This small folding screwdriver turns slotted M4 and M5 screws, whose slots are 1.2 mm wide. It shares a 4.95 mm pivot with three other tools, in a place 1.9 mm wide.

Dimensions are from the pivot axis, tool open along +x:
- Lock bar, coming from -y: when locked, its end is 4.9 mm from the axis. Its flanks are at x = -1.2, parallel to y, and at x = 1.0, leaning 11° outward.
- While the tool turns, the bar rides at 5.9 mm.
- Folded, after 182°, it presses at 4.6 mm and must hold the tool in.
- Folded room from x = 23 to 40: y no more than 5.2, and no less than a line from -7.3 to -3.5.

The tip must bear 50 N sideways in the plane of the tool. It will get wet. One per product, 50,000 a year.

A screwdriver tip must be tough before it is hard, so I harden this one to 50 HRC only. The steel is 420 stainless, blanked at 1.9 mm, with a pivot hole shaved to 5.0 mm.

The tip is 39.8 mm from the pivot, 4.4 mm wide and 0.9 mm thick, which enters a 1.2 mm slot. Both faces are ground back to full thickness over 7 mm, a slope of about 4° a side, so that the tip has little tendency to climb out.

Sideways load is worst at the narrow neck 15.4 mm from the pivot, which is 4.4 mm deep: 50 x 24.4 / (1.9 x 4.4² / 6) = about 200 MPa. That is well within hardened 420.

The tang is round at 5.9 mm. Its notch fits the bar's two flanks, with a low wall that locks and a tall one that stops, and a flat on the far side keeps the driver folded.

The model, in CadQuery:

```python
"""Flat driver."""

from math import asin, atan2, cos, degrees, radians, sin, tan
import cadquery as cq

SHORT_T = 1.9
BORE = 5
REAR = (90, 0.5)
LEVER_AT = (79.5, -5.8)
SHORT_R, NOTCH_Y, BAR_W, BAR_TAPER = 5.9, -4.5, 2.2, 5.5  # the tapered bar wedges between a low wall that locks and a tall one that stops
BAR_X, BAR_Y = REAR[0] - LEVER_AT[0], REAR[1] - SHORT_R - LEVER_AT[1]
LOCK_SEAT = 5.5
SHOULDER = -7.8
SHORT_FLAT = [(10.5, 3.85, 2), (3, 4.5, 3), (-3.5, 4.75)]  # the bar presses on it and keeps the tool folded
DRIVER_LINE = [(13, SHOULDER, 0.5), (13, -5.4, 0.6), (15.2, -5.4, 1.5), (18, -6.2, 2), (39.9, -1, 0.4), (39.7, 3.4, 0.8), (30.2, 5.2, 1.8), (27, -0.3, 4), (14.5, -1.3, 2.5), (12.3, 3.6, 1)]
DRIVER_TIP = (39.8, 7, 0.9)  # screwdriver tip: end, taper, thickness


def rounded(corners):
    """A face through the corners, with their radii."""
    points = [c[:2] for c in corners]
    face = cq.Sketch().polygon([*points, points[0]])
    for x, y, radius in (c for c in corners if len(c) == 3):
        face = face.reset().vertices(cq.selectors.NearestToPointSelector((x, y, 0))).fillet(radius)
    return face.reset()


def bar_flank(side, y):
    """A point on the bar's locking flank (side -1) or stopping flank (1), about the lever's pin."""
    return BAR_X + side * (BAR_W / 2 + (BAR_Y - y) * tan(radians(BAR_TAPER))), y


def seated(x, y):
    """A point of the bar as it stands seated, about the tool's pin."""
    c, s = cos(radians(LOCK_SEAT)), sin(radians(LOCK_SEAT))
    return x * c - y * s + LEVER_AT[0] - REAR[0], x * s + y * c + LEVER_AT[1] - REAR[1]


def notch_wall(side, y):
    """A point on a wall of the notch, which is the bar's flank as it stands seated."""
    (ax, ay), (bx, by) = (seated(*bar_flank(side, level)) for level in (0, 1))
    return ax + (y - ay) * (bx - ax) / (by - ay), y


def short_line(line):
    """A short tool's outline with its tang: the flat, the round that the lock bar rides on, and the notch."""
    notch = [(*notch_wall(-1, NOTCH_Y), 0.2), (*notch_wall(1, NOTCH_Y), 0.2), (*notch_wall(1, SHOULDER), 0.4)]
    start, end = degrees(atan2(*SHORT_FLAT[-1][::-1])), 270 + degrees(asin(notch[0][0] / SHORT_R))
    step = (end - start) / 2
    reach = SHORT_R / cos(radians(step / 2))
    corners = [(reach * cos(radians(a)), reach * sin(radians(a)), SHORT_R - 0.05) for a in (start + step / 2, end - step / 2)]
    return [*line, *SHORT_FLAT, *corners, (SHORT_R * cos(radians(end)), SHORT_R * sin(radians(end))), *notch]


outline = rounded(short_line(DRIVER_LINE)).circle(BORE / 2, mode="s")
tool = cq.Workplane("XY").placeSketch(outline).extrude(SHORT_T)

# The two flanks of the screwdriver tip
end, taper, tip = DRIVER_TIP
for side, z in ((1, SHORT_T), (-1, 0)):
    flank = (
        cq.Workplane("XZ")
        .polyline([(end - taper, z), (end + taper, z - side * (SHORT_T - tip)), (end + taper, z)])
        .close()
        .extrude(12, both=True)
    )
    tool = tool.cut(flank)

result = tool
```
